- Two of these carry a drone's liquid tank on its frame, and keep the plastic from rubbing on metal.
- Below: a flat anodised beam, 28 mm wide. Its top is free for 64 mm ahead of the load's centre and 106 mm behind it.
- Above: the tank's flat shoulder, 6 mm over the beam. It covers the beam's full width, and reaches 79 mm behind the load's centre.
- The full tank weighs about 32 kg; landings reach 2 g, shared by both pads.
- The tank is lifted out and dropped in often, while the pad stays on the beam.
- Pesticide, water, sun, 0 to 40 °C.
- 200 a year.

At 2 g each pad takes 32 × 9.81 × 2 / 2 = 314 N. On 24 × 110 mm that is only 0.12 MPa, so soft rubber hardly sinks and the tank keeps its height.

EPDM withstands water and sun, and grips the plastic. The pad is cut from 6 mm sheet, the gap between beam and shoulder, so it needs no mould.

It is 24 mm wide on a 28 mm beam. That leaves 2 mm at each side, so no edge hangs over to be caught when the tank drops in. At 110 mm long it stays within the free part of the beam, centred under the load. The corners are rounded to 4 mm, because a sharp corner is where a glued pad starts to peel.

The part in CadQuery (millimetres):

```python
"""Tank pad."""

import cadquery as cq

Z_MID = 651
FORK_H = 64
DECK_Z = Z_MID + FORK_H / 2  # the nose
TANK_SEAT = 689
PAD = (24, 110)

result = (
    cq.Workplane("XY")
    .rect(*PAD)
    .extrude(TANK_SEAT - DECK_Z)
    .edges("|Z")
    .fillet(4)
)
```
